- Upright of a hoop that holds a camera and an antenna above a vehicle's load.
- Datum: the middle of its foot, on the hull's top face.
- Below: an M8 stud comes up on the axis and enters by 18.
- Above: a corner piece sits 422 over the foot, with an M8 screw on the axis that reaches 21.5 down.
- The deck leaves a notch 31 wide round it.
- A bracket's two M5 screws on the rear face, at 384 and 410. A 4 mm cable runs down the inner face, another down the rear; both need holding and shelter.
- A branch or a hand pushes the hoop with 200 N, so 100 N a post, 437 above the foot.
- Rain and mud. 40 a year.

Cables that need shelter and a bracket on the rear face both suggest slots, so the post is 30 x 30 slotted profile in 6063-T6. It fills the 31 notch with half a millimetre to spare on each side. The cables lie in the slots under clips, and the bracket's nuts slide in the rear one, so no cross holes are drilled.

The profile has a port on its axis, just where the stud and the upper screw arrive. Both ends are tapped M8, 26 deep, enough for the 21.5 of the upper screw.

The push tips the post over the edge of its foot, 15 from the axis: 100 x 437 / 15 = 2.9 kN in the stud, which an M8 thread 18 deep carries. The rest is a square saw cut at 422.

CAD program (build123d, mm):

```python
"""Hoop post."""

import functools
from build123d import *

CORE = {3: 2.5, 4: 3.3, 5: 4.2, 6: 5, 8: 6.8, 12: 10.5}
MODULE = 40
SLOT = 8.2
SLOT_LIP = 4.5
SLOT_DEEP = 12.2
SLOT_40 = [(SLOT / 2, 0), (SLOT / 2, SLOT_LIP), (10, SLOT_LIP), (10, 8.2), (6, SLOT_DEEP)]  # half width, depth
PROFILE_R = 2
CORNER_PORT = 15  # from the middle of a 40 x 40
HOOP = 30
HOOP_LIP = 2.1
SLOT_30 = [(SLOT / 2, 0), (SLOT / 2, HOOP_LIP), (8.3, HOOP_LIP), (8.3, 5.1), (4.4, 9)]
HOOP_PORT = 11.5
PORT_TAP = 26
HULL_LOW = 300
RAIL_H = 2 * MODULE
HULL_TOP = HULL_LOW + 3 * RAIL_H
HOOP_UNDER = 962
POST_L = HOOP_UNDER - HULL_TOP
DOWN = (Align.CENTER, Align.CENTER, Align.MAX)


def at(point, z=(0, 0, 1), x=None):
    """A place with its z axis, and its x axis if that matters."""
    return Location(Plane(point, x or ((0, 1, 0) if z[0] and not z[1] and not z[2] else (1, 0, 0)), z))


def outline(points, plane=Plane.XY):
    """A face through (u, v) or (u, v, corner radius)."""
    with BuildSketch(plane) as sketch:
        with BuildLine():
            Polyline(*[p[:2] for p in points], close=True)
        make_face()
        for u, v, radius in (p for p in points if len(p) > 2):
            fillet(sketch.vertices().sort_by_distance((u, v, 0))[0], radius)
    return sketch.sketch


def drilled(d, depth):
    Cylinder(d / 2, depth, align=DOWN, mode=Mode.SUBTRACT)


def slot_face(slot):
    return outline([(w, -d) for w, d in slot] + [(-w, -d) for w, d in slot[::-1]])


@functools.cache
def square_section(size):
    """40 x 40 or 30 x 30 slotted profile, with screw ports in the middle and the corners."""
    slot, port, port_d = (SLOT_40, CORNER_PORT, CORE[6]) if size == MODULE else (SLOT_30, HOOP_PORT, CORE[4])
    with BuildSketch() as section:
        RectangleRounded(size, size, PROFILE_R)
        with Locations(*[Rot(0, 0, 90 * k) * Pos(0, size / 2) for k in range(4)]):
            add(slot_face(slot), mode=Mode.SUBTRACT)
        Circle(CORE[8] / 2, mode=Mode.SUBTRACT)
        with GridLocations(2 * port, 2 * port, 2, 2):
            Circle(port_d / 2, mode=Mode.SUBTRACT)
    return section.sketch


length = POST_L

with BuildPart() as bar:
    extrude(square_section(HOOP), amount=length)
    with Locations(at((0, 0, 0), (0, 0, -1)), at((0, 0, length))):
        drilled(8, PORT_TAP)

result = bar.part
```
